This part is the floor of a 75 kg indoor robot and carries all of it, on wheels and castors 333 mm apart; 11 are needed a year. In mm from its centre, y rearward: 200 × 40 wheels stand at (±200, −110), axles 30 above its top; their bearing blocks, with feet 114 long to be held square, take M8 at x ±155 and ±236, y −153.5 and −66.5; motor brackets take M6 at (±124, −138 and −82), battery guides M6 at (±147, −15 and 235), posts M8 at (±152, −185 and 190); castors at (±222, 205) and rollers at (±126, −240) take M5 on a 32 square. A 552 × 570 cover with 58 corner chamfers rests on the rim, with M5 screws at (±264, 0 and ±190); a driver must reach screws above at (±156, −218), (±100, 120), (±35, 120). A light plate under the front edge hangs on M5 screws at (±60 and ±185, −275), cables go down through grommets in 16 mm holes at (80, −230), (±238, −212) and (±171, 219), and small units screw on between.

Nearly everything here is a hole in one plane, so one flat sheet, cut by laser, then drilled and tapped, sets all the positions. I take 5 mm of 5052-H32. If the whole 736 N stood in mid-span, the moment would be 736 × 0.333 / 4 = 61 N m. Across the wheel slots and the bearing bolts about 418 mm of width is left, which gives 35 MPa. The thickness also holds six or seven turns of M5 and M4 thread, so small units need no nuts.

The wheels pass through slots of 47 × 202. At the plate's top a wheel is 191 long, so it has 5.5 at each end and 3.5 at each side. Bolt holes have play and can't square the axles; 6 mm holes at y = −170 take pins on which the blocks' feet butt. Holes of 14 pass the driver. The outline stays 2 inside the cover's.

CAD program (build123d, mm):

```python
"""Chassis plate."""

import math
from build123d import *

SIDES = (1, -1)  # the robot's left (+x), then its right
CLEAR = {3: 3.4, 4: 4.5, 5: 5.5, 6: 6.6, 8: 9}  # clearance holes, ISO 273 medium


def corners(x, y, about=(0, 0)):
    return [(about[0] + i * x, about[1] + j * y) for i in SIDES for j in SIDES]


def paired(*spots):
    return [(s * x, y) for x, y in spots for s in SIDES]


def polar(r, angle):
    return (r * math.cos(math.radians(angle)), r * math.sin(math.radians(angle)))


def circle_of(d, count, first=0):
    return [polar(d / 2, first + 360 * k / count) for k in range(count)]


BASE_X, BASE_Y, BASE_CHAMFER, BASE_RADIUS = 276, 285, 58, 6
SKIRT_Z = 70
COVER_SCREWS = paired((264, -190), (264, 0), (264, 190))
LIGHT_BACK = -266
LIGHT_LEAD_X = 80
LIGHT_SCREWS = paired((60, LIGHT_BACK - 9), (185, LIGHT_BACK - 9))
CHASSIS_T = 5
CHASSIS_Z = SKIRT_Z - CHASSIS_T
DECK_POSTS = paired((152, -185), (152, 190))
FLOOR_SENSORS = paired((190, -254), (180, 268))
SENSOR_WAYS = paired((238, -212), (171, 219))
SENSOR_FOOT_SCREWS = paired((16, -29))
EARTH_AT, ACCESS_D, CHASSIS_POSTS = (-243, -44), 14, [(245, -40), (245, -184)]
GUIDE_Y = 110
GUIDE_BOLT = (147, 125)
CASTOR_SPOTS = paired((222, 205))
ROLLER_SPOTS = paired((126, -240))
CASTOR_BOLTS = corners(16, 16)
WHEEL_D = 200
WHEEL_W = 40
TRACK = 400
AXLE_Y = -110
PILLOW_X = (155, 236)
PILLOW_PITCH = 87
PILLOW_L = 114
PILLOW_PIN = (6, 12)
ANGLE_BOLTS = [(124, 28), (124, -28)]
TORSO_SCREWS = paired((156, -218), (100, 120), (35, 120))
DRIVER = (74, 52, 17)
AMPLIFIER = (70, 50, 22)
CONVERTER = (58, 42, 20)
FUSE_HOLDER = (50, 24, 22)
FUSE_BLOCK = (84, 44, 32)
RELAY = (32, 30, 40)
GUARD = (80, 42, 30)
EAR = 5
CHASSIS_UNITS = {"Wheel driver": (DRIVER, (212, 60), 90), "Fuse block": (FUSE_BLOCK, (-230, 60), 90), "Battery guard": (GUARD, (-183, 82), 90),
                 "Charge fuse": (FUSE_HOLDER, (-183, 173), 90), "Motor relay": (RELAY, (-232, 154), 90)}  # size, place, turn
TRAY_UNITS = {"Shoulder driver": (DRIVER, (48, 464), 0), "Amplifier": (AMPLIFIER, (-50, 464), 0), "Computer converter": (CONVERTER, (-60, 396), 90),
              "Screen converter": (CONVERTER, (0, 396), 90), "Servo converter": (CONVERTER, (60, 396), 90)}
CUT = Mode.SUBTRACT


def holes(d, spots=((0, 0),)):
    with Locations(*spots):
        Circle(d / 2, mode=CUT)


def window(w, h, r, spots=((0, 0),), mode=CUT):
    with Locations(*spots):
        RectangleRounded(w, h, r, mode=mode)


def outline(points, mode=Mode.ADD):
    turn = sum(a[0] * b[1] - a[1] * b[0] for a, b in zip(points, [*points[1:], points[0]]))
    Polygon(*(points if turn > 0 else points[::-1]), align=None, mode=mode)


def symmetric(half):
    return [*half, *[(-x, y) for x, y in half[::-1]]]


def base_plan(inset):
    x, y, c = BASE_X - inset, BASE_Y - inset, BASE_CHAMFER - inset * (2 - math.sqrt(2))
    return symmetric([(x - c, -y), (x, c - y), (x, y - c), (x - c, y)])


def ears(size, at=(0, 0), turn=0):
    return [(at[0] + u, at[1] + v) for u, v in circle_of(size[0] + 2 * EAR, 2, turn)]


PILLOW_BOLTS = paired(*[(x, AXLE_Y + s * PILLOW_PITCH / 2) for x in PILLOW_X for s in SIDES])
MOTOR_ANGLE_BOLTS = paired(*[(x, AXLE_Y + y) for x, y in ANGLE_BOLTS])
CASTOR_HOLES = [(x + u, y + v) for x, y in CASTOR_SPOTS + ROLLER_SPOTS for u, v in CASTOR_BOLTS]
GUIDE_BOLTS = corners(*GUIDE_BOLT, (0, GUIDE_Y))
PILLOW_PINS = paired(*[(x, AXLE_Y - (PILLOW_L + PILLOW_PIN[0]) / 2) for x in PILLOW_X])  # the blocks' feet butt on them, which squares the axles
SENSOR_FEET = [Pos(x, y, CHASSIS_Z) * Rot(180, 0, 180 * (y > 0)) for x, y in FLOOR_SENSORS]
SENSOR_BRACKET_SCREWS = [tuple((at * Pos(*spot)).position)[:2] for at in SENSOR_FEET for spot in SENSOR_FOOT_SCREWS]
CHASSIS_UNIT_SCREWS, TRAY_UNIT_SCREWS = ([spot for unit in units.values() for spot in ears(*unit)] for units in (CHASSIS_UNITS, TRAY_UNITS))
LIGHT_WAY, LIGHT_WAY_D = (LIGHT_LEAD_X, -230), 16

with BuildPart() as p:
    with BuildSketch() as plan:
        outline(base_plan(2))
        fillet(plan.vertices(), BASE_RADIUS)
        window(WHEEL_W + 7, WHEEL_D + 2, 5, paired((TRACK / 2, AXLE_Y)))
        holes(LIGHT_WAY_D, [LIGHT_WAY, *SENSOR_WAYS])
        holes(ACCESS_D, TORSO_SCREWS)  # for a straight driver
        holes(PILLOW_PIN[0], PILLOW_PINS)
        holes(CLEAR[8], PILLOW_BOLTS + DECK_POSTS)
        holes(CLEAR[6], MOTOR_ANGLE_BOLTS + GUIDE_BOLTS + COVER_SCREWS)
        holes(CLEAR[5], CASTOR_HOLES)
        holes(5, LIGHT_SCREWS)
        holes(4, CHASSIS_UNIT_SCREWS + SENSOR_BRACKET_SCREWS + CHASSIS_POSTS + [EARTH_AT])
    extrude(amount=CHASSIS_T)

result = p.part
```
